A spray nozzle hangs from a 3 mm cover plate on a tube of 18 mm outside and 15 mm inside diameter. This part fixes the tube's top to the plate: one M5 × 10 screw comes down through the plate on the tube's axis, and two M3 × 6 screws come in through the tube's wall from opposite sides, 10 mm below its top. A knock of 20 N at the nozzle's tip, 127 mm under the plate, must not loosen it. It gets wet with spray chemicals, and 1,200 are needed a year.

Everything here but the cross hole is round about one axis, so the foot is turned from 6061-T6 bar and black anodised.

A flange 24 mm across and 3 mm thick bears on the plate. The knock makes 20 N × 127 mm = 2.5 N m; tipping about the flange's edge, 12 mm out, it pulls the M5 screw with about 210 N. The flange also gives the tube's end a square stop.

Below it a spigot of 14.8 mm diameter and 14 mm length enters the tube with 0.2 mm of play, and its end has a 0.5 mm chamfer to start it. The M5 thread runs right through. Its screw ends 4 mm below the flange, well above the cross hole at 10 mm, so the screws cannot meet. The M3 screws find about 4.4 mm of thread in the spigot's wall on each side.

The model, in build123d:

```python
"""Stalk foot."""

from build123d import *

LEAD_IN = 0.5
STALK_D, STALK_WALL = 18, 1.5
STALK_BORE = STALK_D - 2 * STALK_WALL
FOOT_D, FOOT_T, FOOT_SPIGOT, FOOT_L, FOOT_BOLT = 24, 3, STALK_BORE - 0.2, 14, 10
DOWN = (Align.CENTER, Align.CENTER, Align.MAX)


def rod(start, way, d, length):
    """A cylinder from a point along a direction: a boss to add or a hole to subtract."""
    return Solid.make_cylinder(d / 2, length, Plane(start, z_dir=way))


with BuildPart() as foot:
    Cylinder(FOOT_D / 2, FOOT_T, align=DOWN)
    Cylinder(FOOT_SPIGOT / 2, FOOT_T + FOOT_L, align=DOWN)
    chamfer(foot.edges().sort_by(Axis.Z)[0], LEAD_IN)
    Cylinder(5 / 2, FOOT_T + FOOT_L, align=DOWN, mode=Mode.SUBTRACT)
    add(rod((0, -FOOT_D, -FOOT_T - FOOT_BOLT), (0, 1, 0), 3, 2 * FOOT_D), mode=Mode.SUBTRACT)

result = foot.part
```
